- A hoist frame, 60 wide, hangs inside a rectangular boom tube that is nominally 64 wide inside. Tube tolerance changes the gap at each side by up to 1 mm either way.
- The part fills that gap, one on each side, so the bolts can clamp frame and tube without bending the tube's walls.
- Three M12 bolts cross the joint in a row, 39 apart. The frame's mount is 118 long, centred on the middle bolt.
- The flat of the tube wall reaches from 20 below the bolts to 38 above.
- The joint holds by friction, with 8.7 kN on each outer bolt.
- At assembly the heavy hoist already hangs on the two front bolts, and only the rear is open.
- 80 a year.

The order of assembly sets the shape. The hoist can't be let go to thread a shim over its bolts, so the shim slides in from behind. A slot 13.5 wide, open at the front, passes the first two bolts; a 13.5 hole takes the third, which then locks the shim in place.

The plate is 118 × 36. It covers the mount's whole length and stays on the flat of the wall, 2 mm above its lower edge.

The nominal gap is (64 − 60) / 2 = 2 mm, so that is the standard thickness. The same outline is laser-cut from 1 to 3 mm sheet in half-millimetre steps, and the fitter picks what fits. DC01 sheet is flat and even. It is zinc-plated, not painted, since paint would creep and lose the friction.

The model, in build123d:

```python
"""Tail shim. It slides from behind over the two front bolts, and the rear one goes through it."""

from build123d import *

BOOM_W = 76
BOOM_WALL = 6
TAIL_BOLTS = [-223 + k * 39 for k in (-1, 0, 1)]
PLATE, FRAME_GAP = 10, 40
FRAME_HALF = FRAME_GAP / 2 + PLATE
SHIM_T, SHIM_H = BOOM_W / 2 - BOOM_WALL - FRAME_HALF, 36  # 1, 1.5, 2, 2.5 or 3 thick, to suit the boom's tube
MOUNT_L = 118
MOUNT_BOLTS = [x - TAIL_BOLTS[1] for x in TAIL_BOLTS]
CLEAR = {3: 3.4, 4: 4.5, 5: 5.5, 6: 6.6, 8: 9, 10: 11, 12: 13.5, 16: 18}
CUT = Mode.SUBTRACT


def holes(points, d):
    """Round holes in the sketch that is open."""
    with Locations(*points):
        Circle(d / 2, mode=CUT)


with BuildPart() as shim:
    with BuildSketch():
        RectangleRounded(MOUNT_L, SHIM_H, 3)
        with Locations((MOUNT_BOLTS[1] + MOUNT_L / 2, 0)):
            SlotCenterToCenter(MOUNT_L, CLEAR[12], mode=CUT)
        holes([(MOUNT_BOLTS[0], 0)], CLEAR[12])
    extrude(amount=SHIM_T)

result = shim.part
```
